Front control housing of a benchtop vacuum concentrator, 350 mm wide. It holds a display and keys, takes one printed film and leaves fingers room below the lid's lip.

Datum: middle of the face, sloping at 41°; x across, y upslope, depth square to it.
- Cabinet lugs, 31.8 deep: x ±163.5, y 2 and 56.
- Key board, 18.5 deep: x 71.5 and 135, y −13 and 20.
- Display, 19.5 deep: x −150.5 and −75.5, y ±15.5; window 77 × 12 at x −113, its clear pane, 83 × 18 × 0.8, let in under the film.
- Keys, 12.5 × 10: x 55.5 and 87, y 16, 3.3 and −9.4; x 118.5, y −9.4. Round key, 13: x 150, y 16.

Measured plumb or level: deck 28 up, lip 50 up, front panel 57 down, bowed at radius 900 with its middle 29.5 forward, chamber axis 223 back. Cabinet's open edge: upright at 11 back as far as 33 down, then sloping to the deck at 81 back.

The chamber, radius 161, reaches 100 °C; its gasket presses on the deck out to 170. Spills, ethanol, 30 N push, mains inside. 1,000 a year.

With mains behind it, the housing is a flame-retardant PC-ABS, injection moulded with 3 mm walls. The mould opens straight along the face's normal and needs no slides.

The face is bowed in one direction only, at a radius of 1,350 mm, so a flat printed film lies on it without creases. Twelve cored bosses inside take the screws of lugs, key board and display from behind, and none shows on the face. The key openings leave about 0.4 mm round each key and widen inward, so that they release from the mould.

Under the lid's lip a scoop about 100 mm wide goes some 15 mm below the deck. Its floor falls 3° to the front, so spills run out. Its back wall stands 169 to 172 mm from the chamber's axis. It keeps fingers off metal at 100 °C and spills out of the housing, and its top gives the gasket's edge, at 170 mm, a place to land.

Spills could get in above the mains by two ways. One is round the keys, where the film is cut out. The film's designer is therefore asked for a moulded skin of clear silicone, 0.5 mm thick, over all eight keys. It clears them by 0.2 mm, so that they move freely, and is bonded to the film with silicone adhesive for 4 mm all round the group.

The other is the 0.3 mm seam between the housing and the cabinet, across the deck and down both sloping sides, where the cabinet's edge stands up to 1.5 mm proud and catches what runs off. A 3 mm bead of neutral alkoxy silicone, which attacks neither PC-ABS nor steel, is laid on the housing's rim before it is screwed to the lugs. It also follows the upright edges down to the housing's foot, since the slopes drain that way. What squeezes out is wiped flush on the deck, where the gasket's edge crosses the seam, and to a slope over the proud edges. To part housing and cabinet, the bead has to be cut.

CAD program (CadQuery, mm):

```python
"""Bezel."""

from math import atan2, cos, degrees, radians, sin, sqrt, tan
import cadquery as cq

HALF, DEPTH, TOP = 175, 424, 246  # the cabinet's front edge is y = 0
KNEE_Z, BROW_Y = 185, 70  # ends of the cabinet's sloping edge
AXIS_Y = DEPTH / 2  # chamber and rotor
WELL_R = 163.5  # opening for the chamber
BOW_R = 900
WAIST = 161
SEAM = 0.3  # filled with silicone sealant, against spills
SLOPE = degrees(atan2(TOP - KNEE_Z, BROW_Y))
PANEL = cq.Plane(origin=(0, -11, 218), xDir=(1, 0, 0), normal=(0, -sin(radians(SLOPE)), cos(radians(SLOPE))))
FACE_R, WALL, DRAFT, SKIRT_Y, SKIRT_R = 1350, 3, 1, -42.5, 12
SCOOP_R, SCOOP_Z = 88, 229
SCOOP_FALL, SCOOP_BACK = 3, 172  # it drains to the front; its back wall, at this radius, keeps spills out and fingers off the hot chamber
SEAT = PANEL.toLocalCoords(cq.Vector(0, 0, KNEE_Z)).z + SEAM  # where the bezel's rim and bosses lie
LUG_X = 163.5
LUG_HOLES = (2, 56)
KEY, RUN_KEY_D, KEY_FIRST, KEY_PITCH = (12.5, 10), 13, (55.5, 16), (31.5, 12.7)
KEY_COLUMNS, KEY_ROWS = [KEY_FIRST[0] + k * KEY_PITCH[0] for k in range(4)], [KEY_FIRST[1] - k * KEY_PITCH[1] for k in range(3)]
KEYS = [(KEY_COLUMNS[c], KEY_ROWS[r]) for c, r in ((0, 0), (0, 1), (0, 2), (1, 0), (1, 1), (1, 2), (2, 2), (3, 0))]
KEY_BOARD_Z = -18.5
KEY_BOARD_HOLES = [(x, y) for x in (71.5, 135) for y in (-13, 20)]
WINDOW, WINDOW_R, WINDOW_X, DISPLAY_Z = (77, 12), 2, -113, -19.5
WINDOW_PANE = (WINDOW[0] + 6, WINDOW[1] + 6)  # it lies in a recess, and the overlay seals its edge
DISPLAY_HOLES = [(WINDOW_X + x, y) for x in (-37.5, 37.5) for y in (-15.5, 15.5)]  # LCD module 1601
OVERLAY_T = 0.8


def to_panel(body):
    """A body of the cabinet's frame, in the panel's frame."""
    return cq.Workplane(obj=body.val().moved(cq.Location(PANEL).inverse))


def face_cylinder(radius):
    """A cylinder about the axis of the bezel's face, in the panel's frame."""
    return cq.Workplane(cq.Plane(origin=(0, 0, -FACE_R), xDir=(0, 0, -1), normal=(0, -1, 0))).cylinder(600, radius)


def face_z(x):
    return sqrt(FACE_R**2 - x * x) - FACE_R


def bezel_body(wall):
    """The bezel's outside (wall 0) or the room inside it, run on past its open back."""
    scoop = (  # for the fingers, under the lid's lip
        cq.Workplane()
        .cylinder(400, SCOOP_R + wall)
        .rotate((0, 0, 0), (1, 0, 0), 90 + SCOOP_FALL)
        .translate((0, 0, SCOOP_Z + SCOOP_R))
        .cut(cq.Workplane(origin=(0, AXIS_Y, TOP)).cylinder(400, SCOOP_BACK - wall))
    )
    plan = (
        cq.Sketch()
        .push([(0, SKIRT_Y + BOW_R)])
        .circle(BOW_R - wall)
        .reset()
        .rect(2 * (HALF - wall), 300 + 2 * wall, mode="i")
        .vertices("<Y")
        .fillet(SKIRT_R - wall)
        .reset()
    )
    body = (
        cq.Workplane(origin=(0, 0, WAIST - wall))
        .placeSketch(plan)
        .extrude(100, taper=DRAFT)
        .intersect(cq.Workplane(obj=face_cylinder(FACE_R - wall).val().moved(cq.Location(PANEL))))
    )
    body = body.faces("%CYLINDER").edges().filter(lambda e: e.Center().z < TOP).fillet(6 - wall)
    body = body.cut(cq.Workplane(origin=(0, 0, TOP - wall)).box(500, 500, 100, centered=(True, True, False)))
    if not wall:
        body = body.faces(">Z").edges("not >Y").fillet(2.5)
    return body.cut(scoop)


def bezel_back(reach=200):
    """All that lies under and behind the bezel's rim."""
    up = SEAM * tan(radians(45 - SLOPE / 2))
    rim = [(-reach, WAIST), (-SEAM, WAIST), (-SEAM, KNEE_Z + up), (BROW_Y - SEAM, TOP + up), (2 * reach, TOP + up), (2 * reach, -reach), (-reach, -reach)]
    return cq.Workplane("YZ").polyline(rim).close().extrude(HALF + reach, both=True)


def window_recess():
    return (
        cq.Workplane(origin=(WINDOW_X, 0, -30))
        .rect(WINDOW_PANE[0] + 0.6, WINDOW_PANE[1] + 0.6)
        .extrude(40)
        .edges("|Z")
        .fillet(WINDOW_R)
        .cut(face_cylinder(FACE_R - OVERLAY_T))
    )


outside, room = (to_panel(bezel_body(w)) for w in (0, WALL))
bosses = [(s * LUG_X, y, SEAT, 7, 2.8) for s in (-1, 1) for y in LUG_HOLES]
bosses += [(x, y, KEY_BOARD_Z, 6, 2.3) for x, y in KEY_BOARD_HOLES] + [(x, y, DISPLAY_Z, 4.6, 1.75) for x, y in DISPLAY_HOLES]

bezel = cq.Workplane()
for x, y, z, d, _ in bosses:
    bezel = bezel.union(cq.Workplane(obj=cq.Solid.makeCone(d / 2, d / 2 - z * tan(radians(DRAFT)), -z, cq.Vector(x, y, z))))
bezel = bezel.intersect(to_panel(bezel_body(WALL / 2)))
bezel = bezel.union(outside.cut(room).cut(to_panel(bezel_back())))
bezel = bezel.cut(to_panel(cq.Workplane(origin=(0, AXIS_Y, TOP)).cylinder(80, WELL_R)))

for x, y, z, _, pilot in bosses:
    roof = min(face_z(x), (TOP - PANEL.origin.z - (y + pilot) * PANEL.yDir.z) / PANEL.zDir.z)
    bezel = bezel.cut(
        cq.Workplane(obj=cq.Solid.makeCone(pilot / 2 + 0.08, pilot / 2 - 0.12, min(roof - 2.2 - z, 7 * pilot), cq.Vector(x, y, z)))
    )

for k, (x, y) in enumerate(KEYS):  # the film's silicone skin covers these openings
    a, b = KEY if k < 7 else (RUN_KEY_D, RUN_KEY_D)
    bezel = bezel.cut(
        cq.Workplane(origin=(x, y, face_z(x) - 5))
        .ellipse(a / 2 + 0.5, b / 2 + 0.5)
        .workplane(offset=6)
        .ellipse(a / 2 + 0.35, b / 2 + 0.35)
        .loft()
    )

window = cq.Sketch().rect(WINDOW[0] - 3, WINDOW[1] - 2.4).vertices().fillet(1.5).reset()
bezel = bezel.cut(cq.Workplane(origin=(WINDOW_X, 0, -14)).placeSketch(window).extrude(14, taper=DRAFT))
bezel = bezel.cut(window_recess())

result = bezel
```
